- The smaller of two crossed pins in a universal joint on a motion platform's leg. It also locks the larger one in place.
- Datum: the joint's centre, on the pin's axis and midway between the fork's ears.
- Centre block: 39.95 mm wide, bored 11.97 mm; it holds the pin tight. Inside it the pin passes freely through a 13 mm hole in the larger pin.
- Fork: two ears, from 21.5 to 34.5 mm each side of the datum, with PTFE-lined bushes for a 12 mm journal. Bush and flange together reach from 20.5 to 32.5 mm.
- The fork rocks on the pin through 43°, for years, without grease.
- Load: 5 kN across the pin, either way.
- The pin must be secured endwise without pinching the ears, and come out for repair.
- Needed: 720 a year.

Dry bushes last only on a hard, smooth journal, so the pin is turned from 16MnCr5, case-hardened and ground to 11.99 mm. That is also 0.02 mm over the block's bore, which makes the press fit.

Each bush carries 2.5 kN about 7 mm out from the block's grip. That is 17.5 N m, or 103 MPa in a 12 mm pin.

The journal is 70 mm long against 69 mm over the ears. So the 20 mm head at one end, and the washer that seats on the pin's shoulder at the other, both stand 0.5 mm clear of the ears. An M8 thread takes a lock nut and stays soft, since a hardened thread could crack.

Flats 17 mm across the head hold the pin while the nut is tightened. Under the head a small undercut lets the grinding wheel run out.

CAD program (CadQuery, mm):

```python
"""Thin pin. Passes through the thick pin and locks it."""

import math

import cadquery as cq

LEAD_IN = 0.5
EAR_IN = 21.5
EAR_T = 13
EAR_OUT = EAR_IN + EAR_T
THIN_PIN = 12
PIN_END = EAR_OUT + 0.5
PIN_HEAD_H = 7
THIN_PIN_THREAD = 17
THIN_PIN_FLATS = 17
PIN_FLATS_H = 5
PIN_NUT = 8
PIN_WASHER_T = 4
THIN_JOURNAL = THIN_PIN - 0.01  # h6
UNDERCUT_R, UNDERCUT = 1, 0.3  # under each head, for the grinding wheel
THIN_PIN_RELIEF = (6.2, -PIN_END - PIN_WASHER_T, -PIN_END - 1.5)  # the land behind it centres the washer

head_r = 20 / 2
nut_r = PIN_NUT / 2
journal_r = THIN_JOURNAL / 2
tip = -PIN_END - THIN_PIN_THREAD
top = PIN_END + PIN_HEAD_H
neck_r = journal_r - UNDERCUT  # at the bottom of the undercut
neck_z = PIN_END - UNDERCUT_R
neck_start = neck_z - math.sqrt(UNDERCUT_R**2 - (UNDERCUT_R - UNDERCUT) ** 2)

pin = (
    cq.Workplane("XZ")
    .moveTo(0, tip)
    .lineTo(nut_r - 1, tip)
    .lineTo(nut_r, tip + 1)
    .lineTo(nut_r, -PIN_END)
    .lineTo(journal_r - LEAD_IN, -PIN_END)
    .lineTo(journal_r, -PIN_END + LEAD_IN)
    .lineTo(journal_r, neck_start)
    .threePointArc((neck_r, neck_z), (neck_r + UNDERCUT_R, PIN_END))
    .lineTo(head_r - LEAD_IN, PIN_END)
    .lineTo(head_r, PIN_END + LEAD_IN)
    .lineTo(head_r, top - 1.5)
    .lineTo(head_r - 1.5, top)
    .lineTo(0, top)
    .close()
    .revolve(360, (0, 0, 0), (0, 1, 0))
)

d, start, end = THIN_PIN_RELIEF
groove = (
    cq.Sketch()
    .push([(d / 2 + THIN_PIN / 2, (start + end) / 2)])
    .rect(THIN_PIN, end - start)
    .reset()
    .vertices()
    .fillet(UNDERCUT_R)
)
relief = cq.Workplane("XZ").placeSketch(groove).revolve(360, (0, 0, 0), (0, 1, 0))

# Two flats that face x and -x.
flats = (
    cq.Workplane("XY", origin=(0, 0, top))
    .pushPoints([(-THIN_PIN_FLATS, 0), (THIN_PIN_FLATS, 0)])
    .rect(THIN_PIN_FLATS, 2 * THIN_PIN_FLATS)
    .extrude(-PIN_FLATS_H)
)

result = pin.cut(relief).cut(flats)
```
